Design the driven finger of a two-finger gripper. Its partner's pivot is 17 mm to the left of its own, which is the datum, and turns it equally and oppositely through 61.5 degrees.

The partner has round-tipped teeth at its root, 45 degrees apart, 3.2 mm thick and reaching 10.6 mm from its pivot. With the jaws closed, one of them lies 11.25 degrees behind the line between the pivots. Its gripping pad then lies on the midline, from 28.5 to 38.5 mm ahead.

The finger hangs on an M3 screw that turns in the plates above and is held in this part. Between those plates and a gear that passes below there is 3.7 mm. Objects are erasers, cubes and paper cups, up to 35 mm wide and 30 g. The partner passes on at most 0.16 N m. Volume is 3,000 a year, without tooling.

Finger and gear are cut as one piece, so there is no joint between them to slip. Laser-cut 3 mm acrylic fits the 3.7 mm space.

The root carries seven teeth on an 8.5 mm pitch radius, half the distance between the pivots, for a 1 to 1 ratio. One tooth lies 11.25 degrees ahead of the line of centres, so it falls between the partner's. The tips reach 10.6 mm and leave 0.4 mm at the partner's root. Tooth roots are the weakest place: 15 N at a tip, 4.6 mm out on a 2.1 mm thick root, gives about 31 MPa, and 0.6 mm fillets ease the corners.

The finger is 7 mm wide and steps in by 5 mm to a pad that meets its partner on the midline. The hollow behind the pad leaves room for wide objects. Notches 0.6 mm deep improve the grip. The pivot screw cuts its thread in a 2.6 mm hole.

The model, in CadQuery:

```python
"""Right jaw."""

import math
import cadquery as cq

T = 3
PILOT = 2.6  # a plain M3 screw cuts its own shallow thread, whose friction locks it
JAW_X, JAW_TEETH, JAW_TOOTH = 8.5, 8, 3.2
FINGER_W, FINGER_KNEE, FINGER_CROOK, FINGER_PAD, FINGER_TIP = 7, 26, 22.5, 28.5, 38.5
SERRATION, SERRATION_DEPTH = 3, 0.6
JAW_RISE = 0.5
ROOT_GAP, ROOT_R = 0.4, 0.6  # room under the tip; root fillet


def gear(pitch_r, tooth, rise, count):
    """Clock-type teeth: radial flanks and a round tip."""
    centre = pitch_r + rise
    half = math.asin(tooth / 2 / centre)
    root = pitch_r - rise - tooth / 2 - ROOT_GAP
    x, y = centre * math.cos(half) ** 2, centre * math.cos(half) * math.sin(half)
    one_tooth = (
        cq.Workplane("XY")
        .lineTo(x, -y)
        .threePointArc((centre + tooth / 2, 0), (x, y))
        .close()
        .extrude(T)
    )
    body = cq.Workplane("XY").circle(root).extrude(T)
    for k in range(count):
        body = body.union(one_tooth.rotate((0, 0, 0), (0, 0, 1), 360 / count * k))
    return (
        body.edges("|Z")
        .filter(lambda e: abs(math.hypot(e.Center().x, e.Center().y) - root) < 0.01)
        .fillet(ROOT_R)
    )


hand = -1

pitch, half = 360 / JAW_TEETH, FINGER_W / 2
finger = [(half, 0), (half, -FINGER_KNEE), (1 - JAW_X, -FINGER_TIP), (-JAW_X, -FINGER_TIP),
          (-JAW_X, -FINGER_PAD), (-half, -FINGER_CROOK), (-half, 0)]
notches = [(-JAW_X, -FINGER_PAD - SERRATION * (k + 0.5)) for k in range(3)]
notches += [(-half, -FINGER_CROOK + SERRATION * (k + 0.5)) for k in range(4)]

piece = gear(JAW_X, JAW_TOOTH, JAW_RISE, JAW_TEETH).rotate((0, 0, 0), (0, 0, 1), -0.25 * pitch)
piece = piece.union(
    cq.Workplane("XY").polyline([(hand * x, y) for x, y in finger]).close().extrude(T)
)

notch = (
    cq.Workplane("XY")
    .polyline([(SERRATION_DEPTH, 0), (0, 1), (-SERRATION_DEPTH, 0), (0, -1)])
    .close()
    .extrude(T)
)
for x, y in notches:
    piece = piece.cut(notch.translate((hand * x, y, 0)))

piece = piece.cut(cq.Workplane("XY").circle(PILOT / 2).extrude(T))

result = piece
```
